Two crossing blades of a pet nail clipper turn on this bolt, which takes 590 N sideways in the hardest cut and must stop a claw from wedging them apart. From the rear it passes a curved washer (11 mm outside, 6.6 mm bore, 0.3 mm thick, worked at 0.32 mm), two 2.3 mm blades and a 0.6 mm guard, all three with 6.5 mm holes, and an M5 x 0.8 nut 4.7 mm high, kept in place by thread lock, that must be able to take up all end play. It may stand at most 3.7 mm behind the rear blade, washer included, must be held from the rear while the nut is set, and is needed 300,000 times a year for indoor use with damp wiping.

If the shoulder reached the nut, the scatter of five pieces would become play between the blades. So the 6.35 mm shoulder is 5.2 mm long and ends about halfway through the guard, 0.3 mm short of the nut. The nut then sets the play.

Both blades bear on plain shoulder, never on thread. Shear is 590 / 31.7 mm² = 19 MPa, so the diameter is settled by bearing area and wear.

The thread section is 4.8 mm long and ends 0.2 mm below the nut's top. Its first 1 mm is a 3.9 mm relief, so the nut runs down freely past the thread's end.

The head is 11 mm wide, to cover the washer, and 2.6 mm high, which keeps it 0.8 mm inside the limit. A 1.2 mm slot takes a screwdriver. The bolt is cold headed from 23MnB4, thread rolled, hardened and nickel plated.

CAD program (FreeCAD, mm):

```python
"""Pivot bolt."""

import math

import FreeCAD as App
import Part
from FreeCAD import Vector

BLADE_T = 2.3
PIVOT_D, PLAY = 6.5, 0.15  # the play comes off the bolt
GUARD_T = 0.6
PIVOT_WASHER = (11, 6.6, 0.3)
BOLT = {"head": (11, 2.6, 1.2), "slot": (1.2, 1.2), "shoulder": (PIVOT_D - PLAY, PIVOT_WASHER[2] + 2 * BLADE_T + GUARD_T / 2),
        "relief": (3.9, 1), "thread": (5, 0.8, 4.8)}


def shoulder_screw(head, slot, shoulder, relief, thread):
    """The thread has a relief at the shoulder, so that the nut never runs onto the thread's end."""
    (head_d, head_h, rim), (d, pitch, length) = head, thread
    rise = head_h - rim
    dome_r = ((head_d / 2) ** 2 + rise**2) / (2 * rise)
    half = math.asin(head_d / 2 / dome_r) / 2
    dome_mid = Vector(dome_r * math.sin(half), 0, head_h - dome_r * (1 - math.cos(half)))
    shoulder_z = -shoulder[1]
    relief_z = shoulder_z - relief[1]
    end_z = shoulder_z - length
    chamfer = pitch / 2
    outline = Part.makePolygon([
        Vector(0, 0, head_h),
        Vector(0, 0, end_z),
        Vector(d / 2 - chamfer, 0, end_z),
        Vector(d / 2, 0, end_z + chamfer),
        Vector(d / 2, 0, relief_z),
        Vector(relief[0] / 2, 0, relief_z),
        Vector(relief[0] / 2, 0, shoulder_z),
        Vector(shoulder[0] / 2, 0, shoulder_z),
        Vector(shoulder[0] / 2, 0, 0),
        Vector(head_d / 2, 0, 0),
        Vector(head_d / 2, 0, rim),
    ])
    dome = Part.Arc(Vector(head_d / 2, 0, rim), dome_mid, Vector(0, 0, head_h)).toShape()
    profile = Part.Face(Part.Wire(outline.Edges + [dome]))
    screw = profile.revolve(Vector(0, 0, 0), Vector(0, 0, 1), 360)
    slot_l = head_d + 1
    return screw.cut(Part.makeBox(slot_l, slot[0], 2 * slot[1], Vector(-slot_l / 2, -slot[0] / 2, head_h - slot[1])))


result = shoulder_screw(**BOLT)
Part.show(result)
```
